When a screw-driven lift is lowered onto an obstacle, its ball screw tries to climb out of its bearing block. Something must hold the bearing down against 2,500 N, the limit set in the lift's controller.

Datum: the block's top face and the screw's axis. The block is 112 mm across. The bearing, 47 mm outside diameter, ends flush with the top; its outer ring is the part to hold, and its inner ring turns with the screw, which a circlip under that ring keeps from sliding up out of it. The screw is 25 mm thick. Four M8 screws on a 94 mm circle already pass through the block into pillars, and may be used.

A square tube, 130 mm inside, slides down round the block. The ball nut, 62 mm across, comes down to 13 mm above the datum, and the screw heads under it to 7 mm. The place is dry and enclosed. Five a year.

Holding down one bearing ring takes only a flat washer-shaped plate, so this is laser-cut from 6 mm 6061-T6 and tumbled, with no machining.

The hole is 41 mm across. It laps the bearing's outer ring by 3 mm all round and stays clear of the turning screw. The outside is 116 mm, which leaves 7 mm to the sliding tube at its flats. Four 9 mm holes share the block's existing M8 screws.

At 2,500 N the plate is pushed up near 22 mm radius and held at 47 mm. Treated as a ring, its inner edge sees 6 x (2,500 / 6.28 x 25) / (36 x ln(58 / 20.5) x 20.5) = 78 MPa, well below the alloy's yield. At 6 mm thick it also stays 1 mm below the nut's screw heads.

The part in FreeCAD (millimetres):

```python
"""Lift bearing cover. With the circlip, it keeps the screw down when the lift is driven against something."""

import FreeCAD as App
import Part
from FreeCAD import Vector

CLEAR = {2: 2.4, 3: 3.4, 4: 4.5, 5: 5.5, 6: 6.6, 8: 9, 10: 11}
PANEL = 6
PILLAR_PCD = 94
BLOCK_D = 112
LIFT_BEARING = (20, 47, 14)  # 6204

cover = Part.makeCylinder(BLOCK_D / 2 + 2, PANEL)
holes = [Part.makeCylinder(LIFT_BEARING[1] / 2 - 3, PANEL)]
for i in range(4):
    pos = App.Rotation(Vector(0, 0, 1), 45 + 90 * i).multVec(Vector(PILLAR_PCD / 2, 0, 0))
    holes.append(Part.makeCylinder(CLEAR[8] / 2, PANEL, pos))
cover = cover.cut(holes)

result = cover
Part.show(result)
```
